A cloud sensor sits in a closed case inside a descent probe, and its laser light must get out to the probe's skin and back. Design the tube between them.

Measure from the outer face of the case, along the light's axis. The case wall is 12 mm thick and has a 30 mm hole. A silicone sleeve of 35 mm bore closes the gap to the skin; it starts at 32 mm and ends at 52 mm. The skin's port, 40 mm across, lies at 50 mm. The tube's outer end carries a round sapphire window 25.9 mm across and 3 mm thick, with no pressure across it. The light needs 20 mm of clear width. The tube goes in from outside and must hold at 250 g. One is needed.

The tube has three things to fit: the case, the sleeve and the window. It is turned and bored from 6061, since it carries only itself and a few grams of sapphire.

A 29.9 mm spigot fills the whole 12 mm depth of the case wall and is bonded there, which keeps the tube square. Outside, the body is 36 mm across, so it gives a shoulder against the case and stretches the 35 mm sleeve by 1 mm for a seal.

It is 40 mm long. That lets the sleeve grip its last 8 mm, while the end stays behind the skin.

The bore is 22 mm, which clears the light. At the outer end it widens to 26 mm for 4 mm of depth. The window rests on the 2 mm ledge this leaves and is bonded there, since nothing else keeps it in; the seat is 0.1 mm wider than the window for the adhesive. Its face lies 1 mm below the rim, out of harm's way.

The part in CadQuery (millimetres):

```python
"""Snout."""

import cadquery as cq

CLOUD = (200, 130, 90, 12)
SNOUT_D = 36
SNOUT_SPIGOT = 30
SNOUT_BORE = 22
SNOUT_L = 40
LEAD_IN = 0.5
GLUE = 0.05

spigot, r = SNOUT_SPIGOT / 2 - GLUE, SNOUT_D / 2
snout = (
    cq.Workplane("XZ")
    .polyline([
        (SNOUT_BORE / 2, -CLOUD[3]),
        (spigot - LEAD_IN, -CLOUD[3]),
        (spigot, LEAD_IN - CLOUD[3]),
        (spigot, 0),
        (r, 0),
        (r, SNOUT_L - 1),
        (r - 1, SNOUT_L),
        (SNOUT_BORE / 2 + 2, SNOUT_L),
        (SNOUT_BORE / 2 + 2, SNOUT_L - 4),
        (SNOUT_BORE / 2, SNOUT_L - 4),
    ])
    .close()
    .revolve(360, (0, 0, 0), (0, 1, 0))
)

result = snout
```
